- This rail carries four coat hooks between the two side brackets of a wall rack.
- Datum: the middle of its rear face, which lies on the wall.
- Brackets: inner faces 630 mm apart, grain upright. At each end three 8 x 40 mm dowels stand 25 mm out of the bracket, 10 mm from the wall, at heights of 0 and ±32 mm.
- Hooks: centred at ±71.5 and ±214.5 mm, each on two 4 x 22 screws 20 mm apart, 5 mm below the datum. The screws enter 16.9 mm. The hook plates reach from 14 mm above the datum to 32 mm below it.
- Worst load: 200 N down on an outer hook, 70 mm in front of the rail. Each screw is then pulled with about 260 N.
- Room: 120 mm above the datum and 80 mm below.
- Heated rooms, 30 to 65% humidity.
- 5,000 a year.

Screw depth decides the thickness. With 16.9 mm of screw in the wood, a 20 mm board keeps 3.1 mm beyond the tips. Spruce is light and holds the screws: 12.1 mm of full thread gives about 530 N against the 260 N pull.

The height is 115 mm. It backs the whole of each hook plate and leaves 25.5 mm from the outer dowels' centres to the edges, about three dowel diameters, against splitting.

The board is planed, crosscut to 630 mm and drilled in a jig. The end holes are 26 mm deep, 1 mm more than the dowels need, so glue has somewhere to go. The hook pilots are 2.4 mm across and 16 mm deep. The long edges are eased to 1 mm. The ends are plain and square, so the board can swell against the brackets outside its glued dowels.

The model, in FreeCAD:

```python
"""Rail. Origin in the middle of the rear face."""

from math import radians, tan

import FreeCAD as App
import Part
from FreeCAD import Vector

WIDTH = 670
BRACKET_T = 20
SPAN = WIDTH - 2 * BRACKET_T
EASE = 1  # radius on the long edges
RAIL_H = 115
RAIL_Z = 100
RAIL_T = 20
HOOKS, HOOK_PITCH, HOOK_Z = 4, 143, 95
HOOK_X = [(i - (HOOKS - 1) / 2) * HOOK_PITCH for i in range(HOOKS)]
HOOK_SCREW_PITCH = 20
HOOK_SCREW_X = (-HOOK_SCREW_PITCH / 2, HOOK_SCREW_PITCH / 2)
HOOK_PILOT_D = 2.4
HOOK_PILOT = 16
RAIL_DOWEL_D, RAIL_DOWEL_L, RAIL_DOWELS = 8, 40, (-32, 0, 32)  # from the rail's middle
RAIL_SOCKET = 16
GLUE_ROOM = 1
RAIL_BORE = RAIL_DOWEL_L - RAIL_SOCKET + 2 * GLUE_ROOM
SIDES = (-1, 1)


def turned(*points):
    """A solid of revolution about z, from (radius, z) points."""
    outline = [Vector(r, 0, z) for r, z in points]
    face = Part.Face(Part.makePolygon(outline + outline[:1]))
    return face.revolve(Vector(0, 0, 0), Vector(0, 0, 1), 360)


def blind_hole(d, depth):
    """A drilled hole toward -z, with the drill's point."""
    r = d / 2
    return turned((0, 0), (0, -depth - r / tan(radians(59))), (r, -depth), (r, 0))


def placed(shape, origin, normal):
    """A copy of the shape with its origin moved and its z axis along normal."""
    copy = shape.copy()
    copy.Placement = App.Placement(origin, App.Rotation(Vector(0, 0, 1), normal))
    return copy


bore, hook_pilot = blind_hole(RAIL_DOWEL_D, RAIL_BORE), blind_hole(HOOK_PILOT_D, HOOK_PILOT)
rail = Part.makeBox(SPAN, RAIL_T, RAIL_H, Vector(-SPAN / 2, -RAIL_T, -RAIL_H / 2))
long_edges = [e for e in rail.Edges if e.BoundBox.XLength > SPAN / 2]
rail = rail.makeFillet(EASE, long_edges)
for s in SIDES:
    for z in RAIL_DOWELS:
        rail = rail.cut(placed(bore, Vector(s * SPAN / 2, -RAIL_T / 2, z), Vector(s, 0, 0)))
for x in HOOK_X:
    for dx in HOOK_SCREW_X:
        front = Vector(x + dx, -RAIL_T, HOOK_Z - RAIL_Z)
        rail = rail.cut(placed(hook_pilot, front, Vector(0, -1, 0)))

result = rail
Part.show(result)
```
